This part is the roof of a mower's cutting deck. It carries the engine's saddle and hangs from four lugs. Datum: the cutter's axis; x forwards, in mm.

- A skirt ring of 628 outside diameter is welded beneath.
- Front lugs, 6 thick, are welded on top at y ±230 to ±236, from x 45 to 305. Rear lugs: y ±270 to ±276, from x -149 to 151.
- The saddle has six M8 bolts at x -235, -90 and 95, y ±144.
- The cutter's shaft passes through at the datum. A new drive belt, which runs back to x -230, is fitted from below. The opening's cover has six M6 screws at x -203, -88 and 27, y ±98.
- Chassis plates stand 636 apart; a panel is at x 346.
- The deck must take a 1300 N push from a stump. 300 a year.

The skirt sets the main outline, a disc of 314 mm radius, which passes between the chassis plates with 4 mm a side. The front lugs reach beyond that disc. So the front is squared out to x 313 and y ±248, with 10 mm corners, and gives them plate under their full length.

The plate is flat S235, 2.5 mm thick and laser-cut. It can be this thin because the long lugs overlap from x 45 to 151 and act as ribs, and the skirt stiffens the edge against the stump's push.

One opening of 296 x 176 mm serves both shaft and belt. It runs from x -236 to 60, with 20 mm corner radii so that cracks don't start there. The cover's six holes are 8.7 mm for self-clinching M6 nuts, as 2.5 mm is too thin for a thread. The saddle's holes are 9 mm for through bolts. The plate is powder-coated after welding.

The part in OpenSCAD (millimetres):

```openscad
// Deck top.

$fn = 96;

LINK = 6;
CLEAR_8 = 9;  // clearance hole for M8
CLINCH_6 = 8.7;  // hole for an M6 self-clinching nut
END_PLAY = 0.5;
CRANK_PIVOT = [252, 276];
LINK_L = 200;
LINK_DOWN = 20;
CRANK_Y = 222;
DECK_X = 150;
DECK_R = 314;
DECK_T = 2.5;
SADDLE_BOLTS = [for (x = [-235, -90, 95], side = [-1, 1]) [x, side * 144]];
HATCH_X = -88;
HATCH = [296, 176];
HATCH_LAP = 20;
HATCH_R = 20;
HATCH_BOLTS = [for (k = [-1, 0, 1], side = [-1, 1]) [HATCH_X + 115 * k, side * (HATCH[1] + HATCH_LAP) / 2]];
LINK_BUSH_COLLAR = 2;

function polar(centre, radius, degrees) = centre + radius * [cos(degrees), sin(degrees)];

FRONT_PIN = polar(CRANK_PIVOT, LINK_L, -LINK_DOWN);
LUG_GAP = LINK + END_PLAY / 2 + LINK_BUSH_COLLAR;  // from a link's inner face to its lug
TIP_R = 15;

nose = FRONT_PIN[0] - DECK_X + TIP_R + 8;
wing = CRANK_Y + LUG_GAP + LINK + 12;
nose_r = 10;

// Round holes at the given spots.
module holes(spots, diameter) {
    for (spot = spots)
        translate(spot)
            circle(d = diameter);
}

// Square front of the deck, with rounded corners at the nose.
module front() {
    hull() {
        translate([0, -wing])
            square([nose - nose_r, 2 * wing]);
        for (side = [-1, 1])
            translate([nose - nose_r, side * (wing - nose_r)])
                circle(nose_r);
    }
}

module hatch() {
    translate([HATCH_X, 0])
        offset(r = HATCH_R)
            square([HATCH[0] - 2 * HATCH_R, HATCH[1] - 2 * HATCH_R], center = true);
}

linear_extrude(height = DECK_T)
    difference() {
        union() {
            circle(DECK_R, $fn = 720);
            front();
        }
        hatch();
        holes(HATCH_BOLTS, CLINCH_6);
        holes(SADDLE_BOLTS, CLEAR_8);
    }
```
